A pool robot sucks dirt up a throat in its floor into a lift-out basket. We need a seal between the two, so that water can't slip past the basket.

Datum: centre of the throat, top of the chassis floor. The throat is a collar 28.8 x 144.8 mm outside, with corners of 7.4 mm radius, standing 9.6 mm high. The basket's flat underside comes to rest 4 mm above the floor on hard ribs. It has a 30.4 x 146.4 mm hole that drops over the collar. Heads of rubber plugs on the floor leave 30 mm free in front of the centre and behind it; to each side there is 88 mm.

The basket is put in by hand many times a season, and the lid above holds it down. The seal may push up with 20 N at most. It lives in chlorinated or salt water with sand. 20,000 a year.

The gap is 4 mm and the basket must still reach its ribs, so the seal has to give easily. I use a flat ring of very soft foam, 6 mm thick, squeezed by a third.

The ring is 46 x 162 mm outside, which gives a band about 9 mm wide. The basket's hole leaves the innermost 0.8 mm unpressed, so the basket bears on some 2,840 mm² of foam. To stay under 20 N the foam may push back with no more than 20/2,840 N/mm², about 7 kPa, and this sets the softness of the grade.

The hole is 28.6 x 144.6 mm, 0.2 mm smaller than the collar. That locates the ring but doesn't hold it: foam this soft, stretched by only 0.2%, pulls with some 0.002 N, and a die cuts foam no closer than about half a millimetre. By its fit alone the ring could come up with the wet basket, and water would then slip past. So the foam has a self-adhesive backing over its whole underside: a waterproof acrylic of the kind made for polypropylene, the chassis's plastic, on which common adhesives hold badly. It is only about 0.1 mm thick, so the squeeze stays at a third. The ring is pressed down on a clean, dry floor. The band is wider than the 0.8 mm gap round the collar, so the basket's underside always lands on foam.

A plain flat outline needs only a steel-rule die and sheet foam with this backing.

The part in CadQuery (millimetres):

```python
"""Intake gasket. X forward, Z up; the brief's datum, the centre of the throat on top of the floor, lies at x = 55, y = 0, z = 17.4."""

import cadquery as cq

TUB_WALL = 3.4
FLOOR_Z = 14
INTAKE_X = 55
INTAKE_W = 24
INTAKE_L = 140
INTAKE_R = 5
GASKET_IN, GASKET_OUT, GASKET_T = 2.3, 11, 6  # very soft foam, squeezed by a third


def intake(margin=0):
    return (
        cq.Workplane("XY", origin=(INTAKE_X, 0, FLOOR_Z + TUB_WALL))
        .rect(INTAKE_W + 2 * margin, INTAKE_L + 2 * margin)
        .extrude(GASKET_T)
        .edges("|Z")
        .fillet(INTAKE_R + margin)
    )


# the throat locates the ring, its self-adhesive underside holds it
gasket = intake(GASKET_OUT).cut(intake(GASKET_IN))

result = gasket
```
